- Passes the holding torque of a servo motor's brake from a friction disc to the shaft, while the disc stays free to slide.
- Datum: the shaft's shoulder, z = 0, 9.6 mm across; z runs rearward.
- Shaft seat: 8.03 mm at its upper limit (s6), from z = 0 to 4.5. The part is pressed on from the rear.
- Friction disc: 12.08 mm square hole with 2 mm corner radii, between z = 1.0 and 4.8. It is slid on from the rear, unseen.
- The armature's face is at z = 5.0 when new. It comes up to 0.1 mm closer as the lining wears, and must never touch this part.
- Torque: 0.65 N m, both ways.
- 5,000 a year.

A square drive needs no teeth to be cut: C45 bar drawn to order already has the 12 mm flats and 2 mm corners. The part is sawn off, faced, reamed and chamfered.

In the disc's 12.08 mm hole the flats leave 0.08 mm of play. The disc slides freely, at the price of about 1.2° of backlash.

The bore is 8 H7 on an s6 seat. The loosest fit is 0.008 mm, but pressing flattens the roughness and takes 0.8 times the sum of both surfaces' Rz: with Rz 2 µm on the seat and Rz 4 µm in the reamed bore, about 0.005 mm. The 0.0032 mm left gives a pressure of about 27 MPa. Even with friction of only 0.07 the 4.2 mm grip carries about 0.8 N m, 1.2 times the brake's torque, so no key is needed, but neither surface may be rougher than that.

The length is 4.5 mm. That stops 0.5 mm short of the new armature and still 0.4 mm short of a worn one, so the springs always press on the lining. The rear corners are chamfered to lead in the disc, and a 0.3 mm chamfer at the front of the bore starts it on the shaft.

CAD program (CadQuery, mm):

```python
"""Brake hub."""

import cadquery as cq
from math import sqrt

LEAD_IN = 0.3
YOKE_X = 55.2
BRAKE_GAP = 0.1
ARMATURE_T = 2.3
ARMATURE_X = YOKE_X - BRAKE_GAP - ARMATURE_T
HUB_X = 47.8
HUB_FLATS = 12
HUB_R = 2
HUB_BORE = 8
HUB_CLEAR = 0.5  # to the armature, which follows the lining as it wears
HUB_L = round(ARMATURE_X - HUB_CLEAR - HUB_X, 2)

HUB_CORNER_R = (HUB_FLATS / 2 - HUB_R) * sqrt(2) + HUB_R

bore = HUB_BORE / 2
turned = (
    cq.Workplane("XZ")
    .polyline([  # bore, and lead-ins for shaft and disc
        (bore + LEAD_IN, 0), (HUB_FLATS, 0), (HUB_CORNER_R + 0.5, HUB_L - 1), (HUB_CORNER_R - 0.5, HUB_L), (bore, HUB_L), (bore, LEAD_IN)])
    .close()
    .revolve(360, (0, 0), (0, 1))
)
hub = (
    cq.Workplane("XY")
    .rect(HUB_FLATS, HUB_FLATS)
    .extrude(HUB_L)
    .edges("|Z")
    .fillet(HUB_R)
    .intersect(turned)
)

result = hub
```
